At the very end of a fishing rod, a small holder carries the last line ring, 6.4 mm outside and 2.6 mm wide. It attaches to a steel barrel whose front is pressed to a flat tongue, 0.6 mm thick and 4.8 mm wide, from 14 to 18 mm ahead of the barrel's rear end. The ring's centre is 23.0 mm ahead of that same end and 7.1 mm off the axis, toward the reel; its axis leans 20 degrees, so that its front end tips toward the rod's axis. A brace of 1 mm wire from the barrel reaches both sides of the holder, its two ends 10.4 mm apart between centres. A cast puts 4 N across the ring and a fish 30 N, toward the reel's side. It must survive rain, and we need 50,000 a year.

The ring needs a thin holder that joins a small tongue by heat. A stamping in 1 mm stainless 304 with a single bend does it.

A neck 3 mm wide lies 4 mm along the tongue, on the side away from the reel, and is brazed there. It then bends through 70 degrees round the tongue's front end, with a 1.5 mm inside radius, and runs out to the eye. The bend gives the ring its 20 degree lean.

The eye has a 6.5 mm bore, 0.1 mm over the ring for glue, and a drawn collar that makes it 2.5 mm deep. Its rim is 9.1 mm across, so the brace's ends lie close along both edges for brazing.

The neck is not meant to work alone. With a fish on it would see 30 N × 5.1 mm / 0.5 mm³ = 306 MPa, above the yield of 304 softened by brazing, so the brace has to share the load.

The part in FreeCAD (millimetres):

```python
"""Tip frame."""

import FreeCAD as App
import Part
from FreeCAD import Vector

FINE_GLUE = 0.1  # room for glue, on the diameter, at the rings and the tip
TIP_D = 2.6
SLEEVE_L = {1: 13, 2: 13, 3: 13, 4: 9, 5: 9, 6: 11, 7: 10}
SLEEVE_T = {1: 0.6, 2: 0.6, 3: 0.6, 4: 0.5, 5: 0.5, 6: 0.5, 7: 0.3}
GUIDE_SIZE = {2: 25, 3: 20, 4: 16, 5: 12, 6: 10, 7: 8}
EYE_D = {n: size - 1.5 for n, size in GUIDE_SIZE.items()}  # standard guide rings: size 20 sits in a bore of 18.5
FRAME_T = {2: 1.2, 3: 1.2, 4: 1.0, 5: 1.0, 6: 1.0, 7: 1.0}
EYE_RIM = 1.3
EYE_COLLAR = 1.5
FLAT_L = 4  # the barrel's front is pressed shut, and the frame's neck is brazed on that flat
NECK_W, NECK_R, NECK_BEND, NECK_DROP = 3, 1.5, 70, 7.3
SLEEVE_BORE = {7: TIP_D + FINE_GLUE}
SLEEVE_R = {n: SLEEVE_BORE[n] / 2 + SLEEVE_T[n] for n in SLEEVE_BORE}
EYE_R = {n: EYE_D[n] / 2 + EYE_RIM * FRAME_T[n] for n in EYE_D}
FLAT_Z = SLEEVE_L[7] + 2.4 * SLEEVE_R[7]
NECK_AXIS = Vector(NECK_R - SLEEVE_T[7], 0, FLAT_Z + FLAT_L)  # the neck bends about y here


def eye(n, plate):
    """A plate with the collar that holds the ring."""
    t = FRAME_T[n]
    height = (1 + EYE_COLLAR) * t
    collar = Part.makeCylinder((EYE_D[n] + t) / 2, height)
    bore = Part.makeCylinder(EYE_D[n] / 2, height)
    return plate.fuse(collar).cut(bore)


def tip_plate():
    strip = Part.makeBox(NECK_DROP, NECK_W, FRAME_T[7], Vector(-NECK_DROP, -NECK_W / 2, 0))
    return strip.fuse(Part.makeCylinder(EYE_R[7], FRAME_T[7]))


flat = Part.makeBox(
    FRAME_T[7], NECK_W, FLAT_L, Vector(-SLEEVE_T[7] - FRAME_T[7], -NECK_W / 2, FLAT_Z)
)
neck = Part.makePlane(
    FRAME_T[7], NECK_W, NECK_AXIS + Vector(-NECK_R - FRAME_T[7], -NECK_W / 2, 0)
).revolve(NECK_AXIS, Vector(0, 1, 0), NECK_BEND)
tip_eye = (
    eye(7, tip_plate())
    .translated(Vector(NECK_DROP, 0, NECK_R))
    .rotated(Vector(0, 0, 0), Vector(0, 1, 0), NECK_BEND - 90)
    .translated(NECK_AXIS)
)

result = flat.fuse(neck).fuse(tip_eye).removeSplitter()
Part.show(result)
```
